This part is the gripping end of a robot's vacuum gripper: it seals on flat work and lifts it. Take the washer's underside as datum, with the screw axis vertical. The washer is 18 mm across. A hollow M6 x 1 screw comes up from below and clamps the part against it, one turn past contact. Its shoulder is 7 mm, its head 12 mm across and 3 mm thick, and the head must never touch the work.

Before contact the work may lie at most 13 mm below the datum. Stay inside a 34 mm circle. Allow for 1.5 mm of height error, then hold the work firmly.

The load is 1 kg at -0.6 bar with a factor of 4; vacuum may reach -0.8 bar. The holder pushes with up to 15 N. Air must pass to the screw at all times. Expect food packs, cold down to -20 °C and brief contact at 150 °C. We need 50,000 a year.

Lifting 1 kg with a factor of 4 takes 39.2 N, or 654 mm² at -0.6 bar. A 30 mm lip gives 42.4 N.

Heat and food contact call for silicone. It is compression moulded between two plates that part at the top of the 0.5 mm rim, away from the sealing edge.

The lip stands 2 mm below an 18 mm land. The skirt takes up the height error, then the work rests on the land. Four grooves, 2 mm wide and 0.5 mm deep, keep air moving across it. They run out at 25 mm across, past the skirt's root, and leave the outer band whole to seal.

The head sits in a recess 12.5 mm across and 4 mm deep, 1 mm behind the land. One turn squeezes the 5 mm web above it by 20%. The 6 mm bore stretches over the shoulder, helped by a 0.6 mm lead-in. Total height is 11 mm. A flare of 7 mm radius joins skirt and boss without a crease.

The model, in build123d:

```python
"""Cup. The origin lies on the screw axis in the plane of the free lip, z up; the top, at z = 11, meets the washer's underside."""

import math
from build123d import *

LIP_D = 30
HEIGHT = 11
RIM_T = 0.5
SKIRT_SLOPE = 25  # upper side, from the lip plane
FLARE_R = 7  # blends the skirt into the boss
BOSS_D = 17
BOSS_EDGE_R = 2
LIP_TRAVEL = 2
LAND_D = 18
GROOVES = 4
GROOVE_W = 2
GROOVE_DEPTH = 0.5  # all across the land
GROOVE_LEVEL_R = 9.5
GROOVE_END_R = 12.5  # here it runs out into the sealing cone; the skirt over it keeps a wall of 0.7
GROOVE_BLEND_R = 2  # from the level floor into the run-out
GROOVE_CORNER_R = 0.3  # against tearing where the skirt bends
BORE_D = 6
SCREW_HEAD_D = 12  # the screw is sold apart
SCREW_SHOULDER_D = 7
HEAD_PLAY = 0.5  # on the diameter
RECESS_DEPTH = 4  # from the land: the head lies 1 above it, and stays 0.5 off the work at -0.8 bar
RECESS_CORNER_R = 0.5
LEAD_IN = 0.3  # at the mouth of the recess
BORE_LEAD_IN = (SCREW_SHOULDER_D - BORE_D) / 2 + 0.1  # takes the shoulder at the moulding's smallest
LIP_R, BOSS_R, LAND_R, BORE_R = LIP_D / 2, BOSS_D / 2, LAND_D / 2, BORE_D / 2
RECESS_R = (SCREW_HEAD_D + HEAD_PLAY) / 2
SEAT_Z = LIP_TRAVEL + RECESS_DEPTH
GROOVE_Z = LIP_TRAVEL + GROOVE_DEPTH
SKIRT_ROOT_Z = RIM_T + (LIP_R - BOSS_R) * math.tan(math.radians(SKIRT_SLOPE))
UNDER_SLOPE = LIP_TRAVEL / (LIP_R - LAND_R)
GROOVE_END_Z = (LIP_R - GROOVE_END_R) * UNDER_SLOPE
RUN_OUT_SLOPE = (GROOVE_Z - GROOVE_END_Z) / (GROOVE_END_R - GROOVE_LEVEL_R)


def corner(sketch, r, z):
    """The corner of a half section at that radius and height."""
    return sketch.vertices().sort_by_distance((r, z, 0))[0]


def outer_section():
    """Half section of the skin: rim, skirt, flare and boss."""
    with BuildSketch() as section:
        Polygon((0, 0), (LIP_R, 0), (LIP_R, RIM_T), (BOSS_R, SKIRT_ROOT_Z), (BOSS_R, HEIGHT), (0, HEIGHT), align=None)
        fillet(corner(section, BOSS_R, SKIRT_ROOT_Z), FLARE_R)
        fillet(corner(section, BOSS_R, HEIGHT), BOSS_EDGE_R)
    return Plane.XZ * section.sketch


def seat_section():
    """Half section of the screw's seat: head recess and bore, each with its lead-in."""
    with BuildSketch() as section:
        Polygon((0, LIP_TRAVEL), (RECESS_R + LEAD_IN, LIP_TRAVEL), (RECESS_R, LIP_TRAVEL + LEAD_IN), (RECESS_R, SEAT_Z),
                (BORE_R, SEAT_Z), (BORE_R, HEIGHT), (0, HEIGHT), align=None)
        fillet(corner(section, RECESS_R, SEAT_Z), RECESS_CORNER_R)
        chamfer(corner(section, BORE_R, SEAT_Z), BORE_LEAD_IN)
    return Plane.XZ * section.sketch


def air_groove():
    """The room of one air groove, from the axis along +x: level floor, run-out and rounded corners."""
    with BuildSketch() as section:
        Polygon((0, 0), (GROOVE_LEVEL_R + GROOVE_Z / RUN_OUT_SLOPE, 0), (GROOVE_LEVEL_R, GROOVE_Z), (0, GROOVE_Z), align=None)
        fillet(corner(section, GROOVE_LEVEL_R, GROOVE_Z), GROOVE_BLEND_R)
    with BuildPart() as groove:
        extrude(Plane.XZ * section.sketch, amount=GROOVE_W / 2, both=True)
        floor_edges = groove.edges().filter_by(Plane.XZ).filter_by(Axis.Z, reverse=True).filter_by(lambda edge: edge.center().Z > GROOVE_END_Z)
        fillet(floor_edges, GROOVE_CORNER_R)
    return groove.part


skin, seat, groove = outer_section(), seat_section(), air_groove()
with BuildPart() as cup:
    revolve(skin, Axis.Z)
    # Suction chamber: sealing cone and land
    Cone(LIP_R, LAND_R, LIP_TRAVEL, align=(Align.CENTER, Align.CENTER, Align.MIN), mode=Mode.SUBTRACT)
    # Head recess and bore
    revolve(seat, Axis.Z, mode=Mode.SUBTRACT)
    # Air grooves, from the recess through the land into the skirt
    with PolarLocations(0, GROOVES):
        add(groove, mode=Mode.SUBTRACT)

result = cup.part
```
